Two flight batteries ride above a drone's electronics, on the part described here. Datum: its centre, x forward.

- Packs: 206 x 91 x 64 mm, 2.6 kg each, long side along x, centred at y = ±49. Other makes are 201 to 213 mm long, and none may slide.
- Each is held by two 20 mm straps, at x = ±78, closed by hand.
- Each lies on a foam pad 80 mm wide and 3 mm thick.
- Four posts with M4 threads at (±55, ±95) carry it.
- The hood leaves a hexagon, 165 mm from the centre to each side, with sides facing 0°, 60° and so on.
- Hard landing: 3 g, or 153 N from the packs.
- Warm and at times damp; low mass and price matter.
- 150 a year.

A flat plate is enough, so I rout it from 4 mm phenolic laminate: cheap, light, and insulating under the packs. It measures 232 x 206 mm.

Six windows of 46 x 50 mm save some 75 g. Taken as evenly loaded between the posts, the plate sees about 13 MPa across a row of windows at 153 N.

The outer strap slots lie at the packs' outer edges. Between the packs, one 10 mm slot at each strap line serves both neighbours. For packs of different length, two end stops screw on through slots that let each move 3 mm either way, which covers 201 to 213 mm.

The post holes are at y = ±95, partly under the packs' edges. Low button heads of 2.2 mm fit there, because the 3 mm pads lift the packs clear and end before the heads.

The part in build123d (millimetres):

```python
"""Battery tray."""

from build123d import *

CLEAR = {3: 3.4, 4: 4.5, 5: 5.5}  # ISO 273, medium
POSTS = [(x, y) for x in (-55, 55) for y in (-95, 95)]
BATTERY_Y = 49
TRAY = (232, 206)
TRAY_T = 4
STRAP_X = 78
STRAP_W = 20
STRAP_SLOTS = [(-96, 6), (0, 10), (96, 6)]  # place and width
STOP_X = 108
STOP_SCREWS = (-50, 50)
STOP_TRAVEL = 6
STOP_HOLES = [(i * STOP_X, y) for i in (-1, 1) for y in STOP_SCREWS]

with BuildPart() as tray:
    with BuildSketch():
        RectangleRounded(*TRAY, 14)
        for y, width in STRAP_SLOTS:
            with Locations((-STRAP_X, y), (STRAP_X, y)):
                RectangleRounded(STRAP_W + 6, width, 2.5, mode=Mode.SUBTRACT)
        with Locations(*STOP_HOLES):
            SlotCenterToCenter(STOP_TRAVEL, CLEAR[3], mode=Mode.SUBTRACT)
        with GridLocations(68, 2 * BATTERY_Y, 3, 2):
            RectangleRounded(46, 50, 8, mode=Mode.SUBTRACT)
    extrude(amount=TRAY_T)
    with Locations(*POSTS):
        Hole(CLEAR[4] / 2)

result = tray.part
```
